We need the middle section of a small servo's body, 20,000 a year. Heights are from the servo's base, x from the body's middle.

It fills the gap between the bottom cover (z = 2.2 mm) and the gear deck (z = 14), both 36 x 15 mm with 0.8 mm corners. The body drops into a 36.5 x 15.5 mm cut-out.

Inside:
- The motor, 12 mm across, at x = 8.375, from z = 1.8 to 14.8. It makes 1.2 W, which must reach the outside air at up to 60 °C.
- A circuit board 12.6 mm wide, from x = -15.8 to 1.1.
- The deck's holder, 12 x 12.9 mm, centred at x = -6.5. It reaches down to z = 11 and should locate the deck.
- Four 1.6 mm screws at 32.6 x 11.6 mm, running right through.
- A rubber grommet in the end wall at -x, 5.2 mm wide, its top at z = 3.3.

The motor's heat settles the material: aluminium 6063-T6 spreads it round the whole outer wall. Everything inside runs straight up, so one extruded section does the work. It is sawn, faced to 11.8 mm and anodised.

Walls are 1 mm, which leaves 13 mm across the inside, 0.05 mm on either side of the deck's holder. The motor's seat is bored to 12.02 mm. That leaves 0.01 mm a side for heat-conducting paste, and a 0.3 mm chamfer leads the can in. A web of about 0.8 mm parts the motor from the board.

The seat opens toward the end wall by an 8 mm mouth. The 1.8 mm screw channels open inward by 1.2 mm mouths. So the extrusion die needs no thin, free-standing cores, only one for each bay.

The grommet gets a notch 5.2 mm wide and 1.1 mm high, cut in the lower edge of the end wall.

The model, in CadQuery:

```python
"""Middle case."""

import math
import cadquery as cq

LENGTH = 36
WIDTH = 15
CORNER_R = 0.8
WALL = 1
CASE_Z = 2.2
DECK_Z = 14
LEAD_IN = 0.3
SCREW_INSET = 1.7
SCREW_HOLE = 1.8
SCREW_PITCH = (LENGTH - 2 * SCREW_INSET, WIDTH - 2 * SCREW_INSET)
GEAR_MODULE = 0.25
MOTOR_PINION_TEETH, FIRST_WHEEL_TEETH = 9, 42
OUTPUT_X = -6.5
CENTRE_X = OUTPUT_X + 8.5  # the axis between output and motor, on which the first wheel turns
MOTOR_X = CENTRE_X + GEAR_MODULE * (FIRST_WHEEL_TEETH + MOTOR_PINION_TEETH) / 2  # the motor's axis
CHANNEL_BOSS_D, CHANNEL_MOUTH = 3.6, 1.2
SEAT_WALL, SEAT_MOUTH, INNER_R = 0.8, 8, 0.3
BASE_T = 0.9
MOTOR_D = 12
MOTOR_SEAT_D = 12.02  # the case slides over the can on heat-conducting paste
GROMMET_W = 5.2
GROMMET_NOTCH_H = 2.4  # half in the case and half in the bottom cover, which squeeze the grommet so that it grips the lead
LEAD_Z = BASE_T + GROMMET_NOTCH_H / 2
HEIGHT = DECK_Z - CASE_Z


def base():
    return cq.Workplane("XY", origin=(0, 0, CASE_Z))


def bays():
    """A bay for the board and the motor's seat, around the screw bosses."""
    bosses = base().rarray(*SCREW_PITCH, 2, 2).circle(CHANNEL_BOSS_D / 2).extrude(HEIGHT)
    seat_r = MOTOR_D / 2 + SEAT_WALL
    mouth = base().center(MOTOR_X + seat_r, 0).rect(2 * seat_r, SEAT_MOUTH).extrude(HEIGHT)
    seat_wall = (
        base()
        .center(MOTOR_X, 0)
        .circle(seat_r)
        .circle(MOTOR_SEAT_D / 2)
        .extrude(HEIGHT)
        .cut(mouth)
    )
    return (
        base()
        .rect(LENGTH - 2 * WALL, WIDTH - 2 * WALL)
        .extrude(HEIGHT)
        .cut(bosses)
        .cut(seat_wall)
        .edges("|Z")
        .fillet(INNER_R)
    )


def screw_channel(x, y):
    """A screw hole whose mouth opens diagonally into the bay."""
    mouth = cq.Workplane("XY").box(
        CHANNEL_BOSS_D / 2 + 0.05, CHANNEL_MOUTH, HEIGHT, centered=(False, True, False)
    )
    return (
        cq.Workplane("XY")
        .circle(SCREW_HOLE / 2)
        .extrude(HEIGHT)
        .union(mouth)
        .rotate((0, 0, 0), (0, 0, 1), math.degrees(math.atan2(-y / abs(y), -x / abs(x))))
        .translate((x, y, CASE_Z))
    )


def grommet_notch():
    """Through the end wall, at the seam of case and bottom cover"""
    return cq.Workplane("XY", origin=(-LENGTH / 2, 0, LEAD_Z)).box(3 * WALL, GROMMET_W, GROMMET_NOTCH_H)


case = (
    base()
    .rect(LENGTH, WIDTH)
    .extrude(HEIGHT)
    .edges("|Z")
    .fillet(CORNER_R)
    .cut(bays())
)
for x in (-SCREW_PITCH[0] / 2, SCREW_PITCH[0] / 2):
    for y in (-SCREW_PITCH[1] / 2, SCREW_PITCH[1] / 2):
        case = case.cut(screw_channel(x, y))

lead_in = cq.Solid.makeCone(
    MOTOR_SEAT_D / 2, MOTOR_SEAT_D / 2 + LEAD_IN, LEAD_IN, pnt=cq.Vector(MOTOR_X, 0, DECK_Z - LEAD_IN)
)
case = case.cut(cq.Workplane(obj=lead_in)).cut(grommet_notch())

result = case
```
